- Closes the control tower of a laboratory machine. One sheet is the floor, an identical one the roof.
- Each lies inside a level rectangle of 40 x 40 mm steel tubes with 2 mm walls. The clear opening is 500 x 600 mm.
- The floor's upper face lies 3 mm below the tops of its tubes, the roof's 2 mm below.
- Behind it are 220 V parts, so no tool or finger may get in. Cables and cooling air go through other walls.
- Nothing stands on either sheet, but the tall frame is pushed about on casters and must stay square.
- It need never come off. Indoor use.
- 60 a year, two per machine.

Since the sheet never has to come off, it can do a second job. Welded to the tubes on all four sides, it keeps their rectangle from being pushed out of square when the machine is rolled, which a screwed cover with play in its holes would not do.

It is a flat S235 blank of 499 x 599 mm, 1 mm less than the opening each way. A blank of the full 500 x 600 mm would have no play, and a welded rectangle easily comes out half a millimetre small, so it might not go in. The weld easily bridges the 0.5 mm that is left on each side. At 2 mm it is as thick as the tube walls. Both sides of the seam then heat alike, where a much thinner sheet would burn away first. Short stitches are enough, and they warp the sheet less than a full seam. One goes across each corner, where the sheet's radius could otherwise leave a hole of almost 2 mm. Between the stitches the gap stays open, but even with the sheet pushed to one side it is only about 1 mm wide, too narrow for a tool or finger.

There are no holes, because neither cables nor air pass here. The corners have a 2 mm radius. Laser cutting needs no tool, which suits 60 a year, and the sheet is powder-coated with the frame.

CAD program (OpenSCAD, mm):

```openscad
// Tower sheet. The tower's floor and its roof.

$fn = 96;

WIDTH = 1250;
DEPTH = 680;
TUBE = 40;
PLATE = 2;
TOWER_X = 670;
TOWER_W = WIDTH - TOWER_X - 2 * TUBE;
SIDE_W = DEPTH - 2 * TUBE;
WELD_GAP = 0.5;  // on each side, as the welded opening may come out small

module slab(w, h, r, zs, centre = [0, 0]) {
    translate([centre[0], centre[1], zs[0]])
        linear_extrude(zs[1] - zs[0])
            offset(r)
                square([w - 2 * r, h - 2 * r], center = true);
}

slab(TOWER_W - 2 * WELD_GAP, SIDE_W - 2 * WELD_GAP, PLATE, [-PLATE, 0]);
```
